The robot weighs 200 g and at times stands on this foot alone, on a flat indoor floor. Design the right sole; we build one.

Datum: the ankle's roll axis, which runs fore and aft, at the middle of its length.
- Two upright lugs carry the axis. Their facing sides are 33.9 mm apart, and each has a tongue 5 mm wide and 1.6 mm thick, centred under the axis.
- An upright tab for the levelling strut, 5 mm wide and 1.6 mm thick, is centred 24.7 mm outward, its front face 8.6 mm ahead. It pulls or pushes with about 2.5 N.

The robot's middle is 15.5 mm inward of the axis. Leaning carries the torso 11 mm outward before the other foot lifts, and about 25 mm by full lean. The other sole's edge is 21 mm inward. Outward there are 37 mm to the storage box. The foot may land on its inner edge.

For the weight to settle on one foot, the sole must reach inward toward the robot's middle, yet stay clear of the other foot. I take it 10 mm inward of the axis, which leaves 11 mm between the soles. Outward it runs 30 mm, enough to carry the strut's tab and to catch the weight at full lean.

The sole is 40 x 50 mm of 1.6 mm FR4, routed, with the copper upward so that lugs and tab can be soldered. The ankle turns freely, and the strut alone keeps the sole from rolling. With all 2 N at the inner edge, the bending at the axis is 2 × 10 = 20 N mm over some 46 mm of width, about 1 MPa. At the outer edge the tab is only 5.3 mm away, and the bending there is 2 × 5.3 = 11 N mm.

Three mortises, 5.3 x 1.9 mm with dog-bones, take the uprights. The inner flanks of the lug mortises are 33.9 mm apart, and the lugs are soldered against them. Thicker or thinner board then leaves the ankle's end play alone.

CAD program (CadQuery, mm):

```python
"""Right foot. Origin in the middle of its underside; X runs inward, Y to the rear, Z up. The middle of the ankle's roll axis is at (10, -3, 8.5)."""

import cadquery as cq

BOARD = 1.6
WASHER_H = 0.3
ROUTER_R = 0.5
MORTISE_T, MORTISE_END, DOG_BONE = 1.9, 0.15, 0.3  # DOG_BONE: the router's centre from both walls of a corner
WIDE_TENON = 5
HIP_X = 15.5
LEG_Y, SPAN = 4.5, 15  # rear pivots; front pivots ahead of them
ANKLE_L = 33
ANKLE_Y = LEG_Y - SPAN / 2
LUG_GAP = WASHER_H + 0.15  # a washer and the ankle's end play
FOOT_W, FOOT_L, FOOT_X = 40, 50, 25.5
TAB_X = 40.2
TAB_Y = -10.8
TAB_W = 5


def mortise(width, thickness=MORTISE_T):
    """Along Y from the flank against which the plate is held for soldering. Whatever the board's thickness, the play lies on the other side, under the bead."""
    length = width + 2 * MORTISE_END
    slot = (
        cq.Sketch()
        .rect(length, thickness)
        .rarray(length - 2 * DOG_BONE, thickness - 2 * DOG_BONE, 2, 2)
        .circle(ROUTER_R)
        .reset()
        .clean()
    )
    return slot.moved(cq.Location((0, thickness / 2, 0)))


def make_left_foot():
    x, lug_y = HIP_X - FOOT_X, ANKLE_L / 2 + LUG_GAP
    lug = mortise(WIDE_TENON)
    mortises = (
        cq.Workplane("XY")
        .placeSketch(
            lug.moved(cq.Location((x, ANKLE_Y + lug_y, 0))),  # the inner flanks set the lugs apart
            lug.moved(cq.Location((x, ANKLE_Y - lug_y, 0), (0, 0, 1), 180)),
            mortise(TAB_W).moved(cq.Location((TAB_X - FOOT_X, TAB_Y - BOARD / 2, 0))),
        )
        .extrude(BOARD)
    )
    return cq.Workplane("XY").rect(FOOT_W, FOOT_L).extrude(BOARD).cut(mortises)


piece = make_left_foot()

result = piece.mirror("YZ")
```
